This base carries the lamp and the circuit board of an optical encoder at the rear of a servo motor, and keeps dust off the disc. Datum: the motor housing's rear face and shaft axis; heights rise away from the motor, and angles run from the horizontal, with the lamp at the top.

The housing has a 15 mm bore and three M2 threads at 14.7 mm radius (20°, 160°, 270°). A 12 mm shim must pass through on assembly. The glass disc, 26 mm across, turns between heights 7.8 and 8.8 mm. The lamp, a 4.7 mm can with a 5.4 mm rim, sits at height 3.3 mm and 11 mm radius; its two 0.45 mm leads, 2.54 mm apart, rise at 15.1 mm radius into receptacles in the board. The board, 34.8 mm across and 1 mm thick, lies at height 10 mm under the screws' heads, with the detector on its underside, above the lamp. It has a 1.5 mm hole and a slot at 15.5 mm radius (50° and 130°), and must be placed to 0.1 mm.

The cover's bore is 35.7 mm. Expect motor heat. 20,000 a year.

Lamp, disc and detector must stay in line while the motor warms up, so the base is moulded in PPS with 40% glass, which hardly creeps or swells.

It is a shallow cup: a 1.3 mm floor and a rim of about the same thickness, 10 mm high, on which the board closes the disc's room. A pilot of 14.94 mm, 1 mm long, centres it in the housing; its 12.6 mm bore lets the shim through.

Beside each screw, two 1.25 mm ribs carry the board and take the clamping force. They start at 13.5 mm radius, 0.5 mm outside the disc. The uneven screw angles allow only one position.

Two pegs, 1.45 mm across on 2.4 mm bosses, fit the board's hole and slot and so place the detector. Two cheeks cradle the lamp's rim, with its leads running between them. A rib 2 mm wide then holds the leads apart, in line with their holes. All of this stands on the floor and draws straight from the mould.

The part in CadQuery (millimetres):

```python
"""Encoder base. Carries the lamp and the board, and keeps dust off the disc. It stands on z = 0 and rises toward the cover. Sizes named ..._AT are depths behind the motor's front mounting face; z = 0, the housing's rear face, lies at 106.5."""

import math
import cadquery as cq

COVER_AT = 102
COVER_SPIGOT = 4.5
LEAD_IN = 0.3
DRAFT = 1
LONG_DRAFT = 0.5
HOUSING_HOLE = 15
CLEARANCE = {2: 2.2, 2.5: 2.9, 3: 3.4}
BOARD = 1
BASE_AT, BASE_D, BASE_WALL, BASE_HIGH, BASE_PILOT, BASE_PLAY = COVER_AT + COVER_SPIGOT, 34.8, 1.3, 10, 1, 0.06
BASE_ROOM_D, BASE_LUG, BASE_RIB, BASE_SCREW_R, BASE_ANGLES = 27, 4.8, 1.25, 14.7, (20, 160, 270)  # uneven, so that it fits one way
PEG_HOLE = 1.5
PEG_PLAY = 0.05
PEG_HIGH = 3.2
PEG_BOSS = 2.4
PEG_R = 15.5
PEG_ANGLES = (50, 130)
TRACK_R = 11
SHIM_D = 12
LAMP_AT = 109.8
LAMP_D = 4.7
LAMP_RIM = 5.4
LAMP_LEAD = 0.45
LAMP_PITCH = 2.54
LAMP_PADS_R = 15.1


def tan(degrees):
    return math.tan(math.radians(degrees))


def polar(radius, angle):
    return radius * math.cos(math.radians(angle)), radius * math.sin(math.radians(angle))


def around(radius, angles):
    return [polar(radius, a) for a in angles]


draft = LONG_DRAFT + 0.1
rim, pilot, bore, lean = BASE_D / 2, (HOUSING_HOLE - BASE_PLAY) / 2, SHIM_D / 2 + 0.3, BASE_HIGH * tan(draft)
seat, in_wall, peg = LAMP_AT - BASE_AT, rim - BASE_WALL * 0.7, (PEG_HOLE - PEG_PLAY) / 2

# the corner between floor and wall is rounded by 0.5
corner = rim - BASE_WALL - lean / 2
slope = math.atan(lean / (BASE_HIGH - BASE_WALL))
setback = 0.5 * math.tan(math.pi / 4 - slope / 2)
base = (
    cq.Workplane("XZ")
    .moveTo(bore, -BASE_PILOT)
    .lineTo(pilot - LEAD_IN, -BASE_PILOT)
    .lineTo(pilot, LEAD_IN - BASE_PILOT)
    .lineTo(pilot, 0)
    .lineTo(rim, 0)
    .lineTo(rim - lean, BASE_HIGH)
    .lineTo(rim - BASE_WALL + lean / 2, BASE_HIGH)
    .lineTo(corner + setback * math.sin(slope), BASE_WALL + setback * math.cos(slope))
    .tangentArcPoint((corner - setback, BASE_WALL), relative=False)
    .lineTo(bore, BASE_WALL)
    .close()
    .revolve(360, (0, 0, 0), (0, 1, 0))
)

# two ribs beside each screw carry the board
ribs = (
    cq.Workplane("XY", origin=(0, 0, BASE_WALL))
    .pushPoints([((BASE_ROOM_D / 2 + in_wall) / 2, side * (BASE_LUG - BASE_RIB) / 2) for side in (-1, 1)])
    .rect(in_wall - BASE_ROOM_D / 2, BASE_RIB)
    .extrude(BASE_HIGH - BASE_WALL, taper=draft)
)
for angle in BASE_ANGLES:
    base = base.union(ribs.rotate((0, 0, 0), (0, 0, 1), angle))

screw_holes = (
    cq.Workplane("XY", origin=(0, 0, -BASE_PILOT))
    .pushPoints(around(BASE_SCREW_R, BASE_ANGLES))
    .circle(CLEARANCE[2] / 2)
    .extrude(BASE_PILOT + BASE_HIGH + 1)
)
base = base.cut(screw_holes)

boss_and_peg = (
    cq.Workplane("XZ")
    .polyline([(0, BASE_WALL), (PEG_BOSS / 2, BASE_WALL), (PEG_BOSS / 2 - lean, BASE_HIGH), (peg, BASE_HIGH), (peg, BASE_HIGH + BOARD),
               (peg - 0.1, BASE_HIGH + PEG_HIGH - 0.5), (peg - 0.4, BASE_HIGH + PEG_HIGH), (0, BASE_HIGH + PEG_HIGH)])
    .close()
    .revolve(360, (0, 0, 0), (0, 1, 0))
)
for x, y in around(PEG_R, PEG_ANGLES):
    base = base.union(boss_and_peg.translate((x, y, 0)))

# two cheeks cradle the lamp; its leads run between them
cheeks = (
    cq.Sketch()
    .push([(side * (LAMP_RIM / 2 - 0.05), TRACK_R) for side in (-1, 1)])
    .rect(2, LAMP_D)
    .reset()
    .vertices()
    .fillet(0.4)
)
base = base.union(
    cq.Workplane("XY", origin=(0, 0, BASE_WALL)).placeSketch(cheeks).extrude(seat + 1 - BASE_WALL, taper=DRAFT)
)
base = base.cut(cq.Workplane("XY", origin=(0, TRACK_R, seat)).circle(LAMP_RIM / 2 + 0.05).extrude(1))

# the leads are glued to the sides of this rib, in line with their receptacles
lead_rib = in_wall - LAMP_PADS_R + LAMP_LEAD
base = base.union(
    cq.Workplane("XY", origin=(0, in_wall - lead_rib / 2, BASE_WALL))
    .rect(LAMP_PITCH - LAMP_LEAD - 0.05, lead_rib)
    .extrude(BASE_HIGH - BASE_WALL - 1.5, taper=draft)
)

result = base
```
